Each side of our satellite's frame, 400 mm wide and 545 mm high, needs a skin that makes it stiff in shear. At launch one skin carries 3.7 kN sideways in its plane, and loud noise.

Datum: middle of the frame's lower edge; u across, v up. Four decks take M4 screws at v 10, 119.5, 269.5 and 511.5, each at u 0, ±65 and ±130. The corner angles, 30 mm wide, take M4 at u ±185, seven from v 64 at 72 mm pitch. Screws of the solar panel outside pass through into the angles at u ±190, eight from v 28 at 72 mm pitch. That panel also needs four M4 fixings in the skin itself, at u 0 and v 66, 204, 330 and 452. It stands on 5 mm spacers bonded to the skin, with its back 8 mm off the frame. We need four a year.

The 8 mm to the solar panel, less its 5 mm spacers, leaves 3 mm for the skin. It is milled from 6061-T6 sheet held on a vacuum plate.

Solid sheet is heavier than the load asks. Pockets 1.5 mm deep in the inner face leave a floor of 1.5 mm, where 3,700 N / (400 × 1.5 mm) is only 6 MPa. Large thin floors would drum in the launch noise, so 4 mm upright ribs part them into strips 35.5 mm wide, 24 times the floor's thickness. That makes 24 pockets, eight between each two decks, with 12 mm corners.

The metal stays full where screws bear: at least 22 mm wide along each deck, 24 mm up the middle, and 34 mm at the side edges. Three millimetres give an M4 only four turns of thread. The four middle holes are therefore 5.4 mm, for pressed-in clinch nuts; all others are 4.5 mm clearance.

CAD program (build123d, mm):

```python
"""Closure panel."""

from build123d import *

CLEAR = {2.5: 2.9, 3: 3.4, 4: 4.5, 6: 6.6}
FRAME, FRAME_H = 400, 545
HALF = FRAME / 2
BASE_T, TRAY_T = 20, 15
DECK_B = 127
DECK_C = 277
DECK_D = 519
RIM_LEVELS = [BASE_T / 2, *(deck - TRAY_T / 2 for deck in (DECK_B, DECK_C, DECK_D))]
RIM_SCREW_U = [-130, -65, 0, 65, 130]
RIB = 4
PANEL_T = 3
PANEL_POCKET, PANEL_POCKET_R, PANEL_RIB, PANEL_BORDER = 1.5, 12, 24, 34  # shallow pockets in the inner face
PANEL_STRIPS = 4  # thin upright ribs part each half of a bay into so many pockets, whose floors then span under 30 times their thickness
EDGE_PITCH = 72
PANEL_SCREW_U, PANEL_SCREW_V = 185, [64 + EDGE_PITCH * k for k in range(7)]
SOLAR_SCREW_U, SOLAR_SCREW_V = 190, [28 + EDGE_PITCH * k for k in range(8)]
BAR_V = [66, 204, 330, 452]
CLINCH_HOLE = 5.4


def holes(d, points):
    """Round holes in the sketch that is being drawn."""
    with Locations(*points):
        Circle(d / 2, mode=Mode.SUBTRACT)


RIM_HOLES = [(u, v) for v in RIM_LEVELS for u in RIM_SCREW_U]
EDGE_HOLES = [(u, v) for u in (-PANEL_SCREW_U, PANEL_SCREW_U) for v in PANEL_SCREW_V]
SOLAR_HOLES = [(u, v) for u in (-SOLAR_SCREW_U, SOLAR_SCREW_U) for v in SOLAR_SCREW_V]
BAR_HOLES = [(0, v) for v in BAR_V]
PANEL_POCKET_W = (HALF - PANEL_BORDER - PANEL_RIB / 2 + RIB) / PANEL_STRIPS - RIB
PANEL_POCKET_U = sorted(s * ((PANEL_RIB + PANEL_POCKET_W) / 2 + k * (PANEL_POCKET_W + RIB)) for s in (-1, 1) for k in range(PANEL_STRIPS))
PANEL_POCKETS = [(u, (low + high) / 2, high - low - PANEL_RIB) for low, high in zip(RIM_LEVELS, RIM_LEVELS[1:]) for u in PANEL_POCKET_U]

with BuildPart() as panel:
    with BuildSketch():
        RectangleRounded(FRAME, FRAME_H, 2, align=(Align.CENTER, Align.MIN))
        holes(CLEAR[4], RIM_HOLES + EDGE_HOLES + SOLAR_HOLES)
        holes(CLINCH_HOLE, BAR_HOLES)
    extrude(amount=PANEL_T)
    with BuildSketch():
        for u, v, high in PANEL_POCKETS:
            with Locations((u, v)):
                RectangleRounded(PANEL_POCKET_W, high, PANEL_POCKET_R)
    extrude(amount=PANEL_POCKET, mode=Mode.SUBTRACT)

result = panel.part
```
